- The left forearm's backbone: it holds the elbow drive at one end and the forearm-twist drive at the other.
- Datum: elbow axis is z, x runs to the wrist, z = 0 at the back of the elbow gear's ring.
- Elbow gear: Ø60 ring, eight M3 on Ø54 from behind. Its input bearing, Ø13 × 5, starts at z = −8.5. Behind it lies a retainer, Ø26 × 1.5, on three M2 on Ø18.5, the first toward the motor. The input shaft's Ø29 flange reaches back to z = −2.
- Elbow motor: Ø35, parallel to z, 53 mm out at −45°, ±0.75 mm for tension; face at z = −7.5. Pilot Ø14; three M3 on Ø26, at 60°, 180° and 300° from the motor's direction.
- Belt case at z = −10, on Ø55: three M3 at 90°, 180° and 270° from the motor's direction, two Ø2.5 dowels at ±135° from it.
- Twist motor: Ø25, along x at y = −18.8, z = 18, in a round mount Ø24 × 5 centred at z = 19, which an M3 set screw locks from the +z side.
- Twist gear case at x = 127.3: M3 at (y, z) = (16, 38), (16, −2), (−11, 37); Ø2.5 dowel at (−11, −1).
- Covers: M3 at x = 80 and 104, z = 14.
- Peaks: 21 Nm at the elbow, 12 Nm bending near the twist gear.
- Two a year.

Two gears at right angles and two motors must keep their places to each other, so one block of 6061-T6 is milled to hold them all.

The elbow end is an 8 mm plate with a 4 mm pad behind it. The gear ring sits in a pilot 2 mm deep. The motor is sunk until only 2.5 mm of seat remains, which brings its belt close to its front bearing. Slots give the tension travel.

From x = 70 the plate becomes a channel round the twist motor, 27 mm wide inside, with 3.5 mm walls and a 2 mm web. One side stays open so that the motor can go in with its mount. A 5 mm foot closes the channel and carries the mount and the gear case.

The walls drop to 12 mm high just before the foot, which is the channel's weakest section: 12 Nm on 232 mm³ is 52 MPa, well within 6061-T6.

The model, in CadQuery:

```python
"""Forearm frame L."""

import math
import cadquery as cq

FOREARM = 295
GEAR_OD, GEAR_PCD, GEAR_HOLES, WAVE_FLANGE, HOUSING = 60, 54, 8, 29, 66
SPLINE_SCREW_Z = -2.8
NIP = 0.2  # a bearing stands so far proud of its housing or hub, so that its ring, disc or retainer clamps it
PLATE_BACK, PLATE_FACE, DRIVE_BACK = -6, 2, -10  # the plate that closes a gear, and the pad behind it that holds the input bearing and the motor
INPUT_BEARING = (6, 13, 5)
INPUT_SEAT = INPUT_BEARING[1] - 0.01  # a light press, against a shoulder or flange
INPUT_BEARING_Z = -8.5
INPUT_SHOULDER_D = 11
WAVE_FLANGE_Z = -2
RETAINER_D = 26
RETAINER_PCD = 18.5
MOTOR_D, MOTOR_PILOT, MOTOR_PCD, MOTOR_ANGLES = 35, 14, 26, (60, 180, 300)
NEXT_MOTOR_D = 25
MOTOR_SEAT_T, MOTOR_PLAY, MOTOR_RIM = 2.5, 0.4, 3.5  # the large motors are sunk to a thin seat, so that their belts run close to their front bearings
TENSION = 0.75
ECCENTRIC = 1  # the twist motors, whose screws lie under their gears, are turned tight in eccentric mounts
CASE_PCD = 55
BELT_WIDE, BELT_HUB, BELT_RIM = 5, 4, 0.6
PULLEY_GAP = 0.5
LIMB_Z, CHANNEL_WALL, CHANNEL_TOP = 18, 3.5, 22
ANGLE, CHANNEL, WEB, TROUGH, FOOT_T, MOUNT = -45, 70, 2, 27, 5, 24
PILLARS, DOWEL, COVERS = [(-16, -20), (-16, 20), (11, -19)], (11, 19), (80, 104)
DOWEL_D, FOOT_TOP, SILL_TOP = 2.5, 25, 6
UNIT_FACE = 35
WRIST_PLATE_T = 5
WRIST_BASE = 108
FOREARM_HUB_T = 4.5
M3_PITCH, M3_CLEAR, M3_HEAD_D = 0.5, 3.4, 5.5
LEAD_IN = 0.3


def polar(r, angle, centre=(0, 0)):
    return centre[0] + r * math.cos(math.radians(angle)), centre[1] + r * math.sin(math.radians(angle))


def circle_of(pcd, count, start=0.0):
    return [polar(pcd / 2, start + 360 * k / count) for k in range(count)]


def band(z, *posts):
    """The outline at z of a band drawn anticlockwise round posts (x, y, r): r = 0 is a sharp corner, r < 0 a hollow one."""
    ways = [
        math.atan2(b[1] - a[1], b[0] - a[0]) + math.asin((a[2] - b[2]) / math.dist(a[:2], b[:2]))
        for a, b in zip(posts, posts[1:] + posts[:1])
    ]

    def touch(p, way):
        return p[0] + p[2] * math.sin(way), p[1] - p[2] * math.cos(way)

    path = cq.Workplane(origin=(0, 0, z)).moveTo(*touch(posts[0], ways[-1]))
    for k, p in enumerate(posts):
        come, go = ways[k - 1], ways[k]
        turn = (go - come) % math.tau if p[2] > 0 else -((come - go) % math.tau)
        if p[2] and 1e-6 < abs(turn) < math.tau - 1e-6:
            path = path.threePointArc(touch(p, come + turn / 2), touch(p, go))
        path = path.lineTo(*touch(posts[(k + 1) % len(posts)], go))
    return path.close()


def block(x0, x1, y0, y1, z0, z1):
    return cq.Workplane(origin=(x0, y0, z0)).box(x1 - x0, y1 - y0, z1 - z0, centered=False)


def holes(points, d, z0, z1):
    return cq.Workplane(origin=(0, 0, z0)).pushPoints(points).circle(d / 2).extrude(z1 - z0)


def slots(points, d, z0, z1):
    return (
        cq.Workplane(origin=(0, 0, z0))
        .pushPoints(points)
        .slot2D(d + 2 * TENSION, d, ANGLE)
        .extrude(z1 - z0)
    )


def centres(belt_teeth, pulley_teeth, pitch):
    """The distance between the pulleys that a stock belt gives."""
    straight = (belt_teeth - sum(pulley_teeth) / 2) * pitch
    step = (pulley_teeth[1] - pulley_teeth[0]) * pitch / math.tau
    return (straight + math.sqrt(straight ** 2 - 8 * step ** 2)) / 4


MOTOR_FACE = DRIVE_BACK + MOTOR_SEAT_T
gap = 2 * (PULLEY_GAP + BELT_HUB + BELT_RIM) + BELT_WIDE
motor_at = polar(centres(65, (18, 40), 3), ANGLE)
offset = centres(39, (16, 24), 2)
half = NEXT_MOTOR_D / 2 + 1 + CHANNEL_WALL
end = FOREARM - WRIST_BASE - FOREARM_HUB_T - UNIT_FACE - WRIST_PLATE_T - gap
y0, y1, foot_face = -offset - half, -offset + half, end - FOOT_T

# The gear plate, and the pad that carries the gear and the motor beside it
gear_post = (0, 0, HOUSING / 2)
seat_post = (*motor_at, MOTOR_D / 2 + MOTOR_RIM)
plate = band(
    PLATE_BACK, gear_post, seat_post, (68, y0 - 8, -8), (end, y0, 0), (end, y1, 0), (52, y1 + 20, -20)
).extrude(PLATE_FACE - PLATE_BACK)
drive_pad = band(DRIVE_BACK, gear_post, seat_post).extrude(PLATE_BACK - DRIVE_BACK)

# The channel round the next motor
sill = block(CHANNEL, end, y0, y1, PLATE_BACK, SILL_TOP)
walls = block(CHANNEL, foot_face - 11, y0, y1, PLATE_BACK, CHANNEL_TOP)
gusset = (
    cq.Workplane(origin=(0, 0, PLATE_BACK))
    .moveTo(foot_face - 6, y0)
    .lineTo(end, y0)
    .lineTo(end, y1 + 6)
    .lineTo(foot_face, y1 + 6)
    .lineTo(foot_face, y1 + 5.5)
    .tangentArcPoint((foot_face - 5.5, y1), relative=False)
    .lineTo(foot_face - 6, y1)
    .close()
    .extrude(SILL_TOP - PLATE_BACK)
)

# The foot that holds this motor's mount
foot = (
    block(foot_face, end, y0, 21, PLATE_BACK, LIMB_Z + FOOT_TOP)
    .edges(">Y and >Z").fillet(5)
    .edges("<Y and >Z").fillet(10)
)

body = plate.union(drive_pad).union(sill).union(walls).union(gusset).union(foot)

# The channel's web takes the next joint's torque
trough = block(
    CHANNEL, foot_face, -offset - TROUGH / 2, -offset + TROUGH / 2, PLATE_BACK + WEB, PLATE_FACE
).edges("|Z").fillet(5.5)
channel = block(
    0, foot_face, y0 + CHANNEL_WALL, y1 - CHANNEL_WALL, PLATE_FACE, CHANNEL_TOP
).edges("|Z").fillet(5.5)
body = body.cut(trough).cut(channel)

# In front, the pilot of a circular spline and room for the input shaft's flange.
# Behind, the input bearing lies between a shoulder and its retainer.
floor = INPUT_BEARING_Z + NIP
shoulder = INPUT_BEARING_Z + INPUT_BEARING[2]
flange_floor = WAVE_FLANGE_Z - 0.5
gear_seat = (
    cq.Workplane("XZ")
    .polyline([
        (0, PLATE_FACE),
        (GEAR_OD / 2 + LEAD_IN, PLATE_FACE),
        (GEAR_OD / 2, PLATE_FACE - LEAD_IN),
        (GEAR_OD / 2, 0),
        (WAVE_FLANGE / 2 + 1, 0),
        (WAVE_FLANGE / 2 + 1, flange_floor),
        (INPUT_SHOULDER_D / 2, flange_floor),
        (INPUT_SHOULDER_D / 2, shoulder),
        (INPUT_SEAT / 2, shoulder),
        (INPUT_SEAT / 2, floor + LEAD_IN),
        (INPUT_SEAT / 2 + LEAD_IN, floor),
        (RETAINER_D / 2 + 0.3, floor),
        (RETAINER_D / 2 + 0.3, DRIVE_BACK),
        (0, DRIVE_BACK),
    ])
    .close()
    .revolve(360, (0, 0), (0, 1))
)
retainer_screws = circle_of(RETAINER_PCD, 3, ANGLE)
spline_screws = circle_of(GEAR_PCD, GEAR_HOLES, 180 / GEAR_HOLES + ANGLE)
body = (
    body.cut(gear_seat)
    .cut(holes(retainer_screws, 2, floor, 0))
    .cut(holes(spline_screws, M3_CLEAR, DRIVE_BACK, 0))
    .cut(holes(spline_screws, M3_HEAD_D + 0.5, DRIVE_BACK, SPLINE_SCREW_Z))
)

# The motor screws lie clear of the belt's spans, where a key reaches them while it is on
motor_screws = [polar(MOTOR_PCD / 2, ANGLE + a, motor_at) for a in MOTOR_ANGLES]
body = (
    body.cut(slots([motor_at], MOTOR_D + MOTOR_PLAY, MOTOR_FACE, PLATE_FACE))
    .cut(slots([motor_at], MOTOR_PILOT + 0.2, DRIVE_BACK, MOTOR_FACE))
    .cut(slots(motor_screws, M3_CLEAR, DRIVE_BACK, MOTOR_FACE))
)

# Blind threads for the belt case, with the core drilled three pitches further.
# The dowels bring the pivot bearing in the belt case on to the gear's axis.
case_screws = circle_of(CASE_PCD, 4, 90 + ANGLE)[:3]
case_dowels = [polar(CASE_PCD / 2, ANGLE + s * (90 + 360 / GEAR_HOLES)) for s in (-1, 1)]
thread_end = DRIVE_BACK + 6.5
body = (
    body.cut(holes(case_screws, 3, DRIVE_BACK, thread_end))
    .cut(holes(case_screws, 3 - M3_PITCH, DRIVE_BACK, thread_end + 3 * M3_PITCH))
    .cut(holes(case_dowels, DOWEL_D, DRIVE_BACK, 0))
)

# Holes in the foot
foot_plane = cq.Plane(origin=(end, 0, LIMB_Z), xDir=(0, -1, 0), normal=(1, 0, 0))
mount_hole = cq.Workplane(foot_plane).center(offset, -ECCENTRIC).circle(MOUNT / 2).extrude(-FOOT_T)
pillar_holes = cq.Workplane(foot_plane).pushPoints(PILLARS).circle(M3_CLEAR / 2).extrude(-FOOT_T)
dowel_hole = cq.Workplane(foot_plane).center(*DOWEL).circle(DOWEL_D / 2).extrude(-5.5)
set_screw = holes([(end - FOOT_T / 2, -offset)], 3, LIMB_Z, LIMB_Z + FOOT_TOP)  # for the mount's set screw
body = body.cut(mount_hole).cut(pillar_holes).cut(dowel_hole).cut(set_screw)

# Cover screws across the channel
limb_screws = (
    cq.Workplane("XZ", origin=(0, y1, 0))
    .pushPoints([(x, LIMB_Z - 4) for x in COVERS])
    .circle(1.5)
    .extrude(y1 - y0)
)

result = body.cut(limb_screws)
```
